A show robot has two upright drive motors in public view, and each needs a red cover that hides the can and lets it cool. The can is 62 mm across. Taking its top as datum, it reaches 110 mm down, and the gearbox's round body begins 118 mm down. A cable conduit passes about 55 mm in front of the can's axis; the robot's centre plane, beyond which the second cover stands, is 84 mm to the side. The motor may shed some tens of watts. The cover must come off upward for service and stay on when bumped or touched. It is used in halls and on dry squares. Two are required a year.

With two caps a year, a mould makes no sense. Powder-printed PA12 can have ribs, a boss and vents in one piece; paint gives the red.

The cap is 100 mm across and 161 mm tall with a 1.6 mm wall. It leaves 5 mm to the conduit. Four internal ribs guide it with 0.2 mm radial play on the can, and steps in them rest on the can's top, which fixes the height.

The skirt ends 110 mm below the can's top, level with the can's lower end; a cap of 151 mm would leave the lowest 10 mm bare. 8 mm remain above the gearbox for the air to enter.

Between can and wall is a 17 mm gap, open at the bottom. Warm air rises through it and leaves by seven 6 x 24 mm slots, together about 950 mm². They lie above the can and at the back, out of the main view.

A boss at the back takes an M4 insert. Its set screw presses on the can, so one screw releases the cap.

The model, in CadQuery:

```python
"""Motor cap. Slides over the can on four ribs, and is held by a set screw. Air rises round the can and leaves by the slots in its back.

z = 0 is the cap's lower edge, 110 mm below the can's top and level with its lower end, and +y is the back. CAN_TOP, CAP_BOTTOM, CAP_TOP and CAP_SCREW_Z are heights above the floor.
"""

import cadquery as cq

CAN_D = 62
CAN_TOP = 372
CAP_D, CAP_BOTTOM, CAP_TOP, CAP_WALL, CAP_SCREW_Z = 100, 262, 423, 1.6, 300
CAP_VENT, CAP_VENTS, CAP_VENT_STEP = (6, 24), 7, 18


def outline(*corners):
    """A sketch through corners (x, y) or (x, y, radius)."""
    points = [c[:2] for c in corners]
    sketch = cq.Sketch().polygon(points + points[:1])
    for x, y, radius in (c for c in corners if len(c) > 2):
        sketch = sketch.reset().vertices(cq.selectors.NearestToPointSelector((x, y, 0))).fillet(radius)
    return sketch.reset()


height, stop = CAP_TOP - CAP_BOTTOM, CAN_TOP - CAP_BOTTOM

profile = outline(
    (CAP_D / 2 - CAP_WALL, 0),
    (CAP_D / 2, 0),
    (CAP_D / 2, height - 3, 9),
    (CAP_D / 2 - 16, height, 30),
    (0, height),
    (0, height - CAP_WALL),
    (CAP_D / 2 - 16, height - CAP_WALL, 28),
    (CAP_D / 2 - CAP_WALL, height - 3 - CAP_WALL, 7.5),
)
cap = cq.Workplane("XZ").placeSketch(profile).revolve(360, (0, 0, 0), (0, 1, 0))

rib = (
    cq.Workplane("XZ")
    .polyline([
        (CAN_D / 2 + 1.2, 4),
        (CAP_D / 2 - 1, 4),
        (CAP_D / 2 - 1, stop + 12),
        (CAN_D / 2 - 10, stop + 12),
        (CAN_D / 2 - 10, stop),
        (CAN_D / 2 + 0.2, stop),
        (CAN_D / 2 + 0.2, 8),
    ])
    .close()
    .extrude(0.8, both=True)
)
for turn in range(45, 360, 90):
    cap = cap.union(rib.rotate((0, 0, 0), (0, 0, 1), turn))

screw = cq.Workplane("ZX", origin=(0, CAP_D / 2 - 0.8, CAP_SCREW_Z - CAP_BOTTOM))
cap = (
    cap.union(screw.circle(5.5).extrude(-((CAP_D - CAN_D) / 2 - 1.5)))
    .cut(screw.circle(2.2).extrude(-CAP_D / 4))
    .cut(screw.workplane(offset=1).circle(2.5).extrude(-11))
)

vent = (
    cq.Workplane("ZX", origin=(0, CAP_D / 2 - 4, stop + 14 + CAP_VENT[1] / 2))
    .slot2D(CAP_VENT[1], CAP_VENT[0])
    .extrude(5)
)
for i in range(CAP_VENTS):
    cap = cap.cut(vent.rotate((0, 0, 0), (0, 0, 1), CAP_VENT_STEP * (i - CAP_VENTS // 2)))

result = cap
```
